This is the pressure body of a 50 mm bore air cylinder. Distances run inward from either end face.

- A screwed cover closes each end. Its 58 mm shoulder bears on the end face with up to 15 kN. It has a 53.7 mm seat to 1.5 mm, an O-ring 51x1.5 in a 51.4 mm groove from 1.5 to 3.5 mm, then male M53x1 to 13 mm.
- The covers stop the piston at 13 mm. It is 26 mm long and travels 450.7 mm.
- The piston seal, 50.4 mm across when free, enters through one end and needs smooth bore from 16 mm.
- The two covers must end up in line within 2 degrees when tight.
- Reed switches outside must sense a magnet inside.
- Air is at 1.0 MPa, without oil. Diameter limit: 65 mm.
- 3,000 a year.

The magnet has to be read through the wall, so the tube is non-magnetic: cold-drawn 6063-T6, bored, threaded, honed and hard anodised against unoiled seals. The length follows from the stack: 450.7 + 26 + 2 x 13 = 502.7 mm.

The outside is 58 mm, flush with the cover shoulders. The narrowest bearing ring at the end face, 54.9 to 57.6 mm, has 239 mm², so 15 kN gives 63 MPa, well under yield.

Each mouth tapers from 54.9 to 53.8 mm, because the O-ring stands 54.4 mm across in its groove and would be cut by a square edge. Behind the thread a 53.2 mm relief lets the tool run out. A cone from 51.9 to 50 mm then closes the piston seal gently and ends at 16 mm.

One end is faced to fit, after anodising and with the tube's own two covers. With a 1 mm pitch, each degree that a cover lacks takes 1/360 mm, so a full turn takes 1 mm. Taken from 502.7 mm, that could leave 449.7 mm of travel, under the 450 mm stroke, and a mouth of 54.2 mm, too narrow for the O-ring. The tube is therefore first cut to 503.2 mm, with the extra 0.5 mm bored straight at 54.9 mm, and finished between 502.2 and 503.2 mm. The travel is then 450.2 to 451.2 mm, and the mouth at least 54.5 mm. The faced end is the one that the piston seal does not enter: there the seal stops 32 mm in, so the cone may end 0.5 mm deeper.

The model, in build123d:

```python
"""Tube."""

from build123d import *

BORE = 50
STROKE = 450
BODY_D = 58
TRAVEL = STROKE + 0.7  # the stroke is held to +1.4 / 0
SEAM = 0.2
SPIGOT_L = 13
JOINT_D = 53
GASKET_W = 2
GASKET_SEAT_D = 53.8
MOUTH_D, MOUTH_L = 54.9, 1.5  # the tube's 20 degree lead-in, wider than the gasket, which lies beyond it
PISTON_L = 26
TUBE_L = TRAVEL + PISTON_L + 2 * SPIGOT_L
SEAT_L = MOUTH_L + GASKET_W
TUBE_THREAD_END, TUBE_RELIEF_D, TUBE_RELIEF_W = 12, 53.2, 1.6
LEAD_D, LEAD_L, THREAD_CHAMFER = 51.9, 2.4, 0.4  # lead-ins for the piston seal
TUBE_SEAT = [(MOUTH_D / 2, 0), (GASKET_SEAT_D / 2, MOUTH_L), (GASKET_SEAT_D / 2, SEAT_L)]
TUBE_MOUTH = [*TUBE_SEAT, (JOINT_D / 2, SEAT_L + THREAD_CHAMFER),
              (JOINT_D / 2, TUBE_THREAD_END), (TUBE_RELIEF_D / 2, TUBE_THREAD_END), (TUBE_RELIEF_D / 2, TUBE_THREAD_END + TUBE_RELIEF_W),
              (LEAD_D / 2, TUBE_THREAD_END + TUBE_RELIEF_W), (BORE / 2, TUBE_THREAD_END + TUBE_RELIEF_W + LEAD_L)]

with BuildPart() as tube:
    with BuildSketch(Plane.XZ):
        end = [(BODY_D / 2, SEAM), (BODY_D / 2 - SEAM, 0)] + TUBE_MOUTH
        Polygon(*end, *[(r, TUBE_L - z) for r, z in reversed(end)], align=None)
    revolve(axis=Axis.Z)

result = tube.part
```
